Design the cross shaft of a tilting camera head. A worm wheel in the middle drives it, and a yoke arm at each end carries the load. Positions run from the middle of the wheel's teeth, positive to the left, in mm.

- Left arm: 8 mm H7 bore from 25.05 to 32.3, fixed for good.
- Left bearing: bore 8, from 19.5 to 24.5, with a disc spring between it and the arm.
- Wheel: bore 6 H7, from -9.5 to 3.5, with its left face held at 3.5. Its plain hub runs from -2.5 to -9.5.
- Right bearing: bore 6, from -22.2 to -18.2, with a 0.4 mm shim and a 0.1 mm washer between its inner ring and the arm.
- Right arm: 6 mm H7 bore from -32.3 to -22.7. It must be drawn in to exactly this place, whatever the force used, because that sets the spring.

The shaft goes in from the left, with its arm on. It passes 5.8 N m from wheel to left arm at stall, and bears 40 N of payload. We build 600 a year, for indoor use.

Exact placing of the right arm is the main demand, so the shaft itself is the gauge. It ends at -32.3 mm, flush with the arm's proper place, and has an M4 thread 8.5 mm deep. A screw and washer push the arm in until the washer meets the shaft's end. Any further torque stays in the screw and doesn't reach the bearings.

From the left the shaft is 8 mm, and it steps to 6 mm at 3.5 mm, where the shoulder holds the wheel. Everything to the right of it slides over the smaller size. The left end is ground to 8.03 mm as a press fit for its arm.

Spring pins of 2.5 mm cross the shaft at -6 mm in the wheel's hub and at 28.7 mm in the arm. Stall torsion is 137 MPa in the plain 6 mm section, and several times that at the cross hole. The shaft is therefore turned from stainless steel 420, drilled, hardened to 35 HRC and ground.

CAD program (CadQuery, mm):

```python
"""Tilt shaft. The wheel's middle lies at z = 0, the pinned arm at +z."""

import math
import cadquery as cq

BREAK = 0.3  # broken edges and lead-ins
PITCH = {2: 0.4, 2.5: 0.45, 3: 0.5, 4: 0.7, 5: 0.8, 6.35: 1.27}  # the small screws are metric, and all are set with medium threadlocker
CORE = {2: 1.6, 2.5: 2.05, 3: 2.5, 4: 3.3, 5: 4.2, 6.35: 5.1}  # tap drills
WHEEL_FACE = 5
WHEEL_HUB = 7
WHEEL_PILOT = 1
WHEEL_TOP = WHEEL_FACE / 2 + WHEEL_PILOT  # stands against the shaft's shoulder
WHEEL_PIN_Z = -(WHEEL_FACE + WHEEL_HUB) / 2
PIN_D = 2.5
JOURNAL_D = 8
SHAFT_D = 6
SLIDE_FIT, PRESS_FIT, PRESS_LEAD = 0.01, 0.03, 0.8  # g5 in the bearings and the reamed H7 bores; s6 in the pinned arm
UNDERCUT, UNDERCUT_DEPTH = 1, 0.15  # the grinding wheel's run-out at a shoulder
MAIN_FLANGE = 1.1
FLANGE = 0.8
BOSS = 2
SPRING_FITTED = 0.55  # between bearings without play; their end play, and flanges under size, let it rise to about 0.75
SHIM = 0.4
SEAL_WASHER = 0.1
SEAL_GAP = FLANGE + SHIM
GAP = SEAL_GAP + SEAL_WASHER  # between faces that turn on each other
RECESS = BOSS + MAIN_FLANGE + SPRING_FITTED - GAP
TILT_WIDTH = 42.8
TILT_SIDE = TILT_WIDTH / 2
ARM = 9.6
ARM_Y = TILT_SIDE + GAP + ARM / 2
YOKE_SIDE = ARM_Y + ARM / 2
ARM_PIN_Y = ARM_Y + RECESS / 2
TILT_STEPS = [(JOURNAL_D, WHEEL_TOP), (SHAFT_D, -YOKE_SIDE)]  # of the shaft
PRELOAD_THREAD = 8.5  # the washer seats on the shaft's end, so the screw's pull stays out of the bearings


def drilled_depth(d, thread):
    """The tap drill runs a pitch and a half past the thread."""
    return thread + math.ceil(15.1 * PITCH[d]) / 10


def tapped(z, d, thread):
    """A tapped hole that runs up from z."""
    face = cq.Workplane("XY", origin=(0, 0, z))
    drill = face.circle(CORE[d] / 2).extrude(drilled_depth(d, thread))
    return face.circle(d / 2).extrude(thread).union(drill)


def shaft_blank(end, pressed_from, steps):
    """From the pressed end downward; each step is (the bore that it slides in, the height at which it ends)."""
    r = (JOURNAL_D + PRESS_FIT) / 2
    profile = [(0, end), (r - PRESS_LEAD, end), (r, end - PRESS_LEAD), (r, pressed_from)]
    top = pressed_from
    for d, bottom in steps:
        r = (d - SLIDE_FIT) / 2
        if d < JOURNAL_D:
            neck = d / 2 - UNDERCUT_DEPTH
            profile += [(neck, top), (neck, top - UNDERCUT), (r, top - UNDERCUT)]
        else:
            profile.append((r, top))
        profile += [(r, bottom + BREAK), (r - BREAK, bottom)]
        top = bottom
    profile.append((0, top))
    return cq.Workplane("XZ").polyline(profile).close().revolve(360, (0, 0, 0), (0, 1, 0))


shaft = shaft_blank(YOKE_SIDE, YOKE_SIDE - ARM + RECESS, TILT_STEPS)
shaft = (
    shaft.copyWorkplane(cq.Workplane("ZX", origin=(0, SHAFT_D / 2, 0)))
    .pushPoints([(WHEEL_PIN_Z, 0)])
    .cskHole(PIN_D, PIN_D + 2 * BREAK, 90)
)
shaft = (
    shaft.copyWorkplane(cq.Workplane("YZ", origin=(JOURNAL_D / 2 + PRESS_FIT, 0, 0)))
    .pushPoints([(0, ARM_PIN_Y)])
    .cskHole(PIN_D, PIN_D + 2 * BREAK, 90)
)
result = shaft.cut(tapped(-YOKE_SIDE, 4, PRELOAD_THREAD))
```
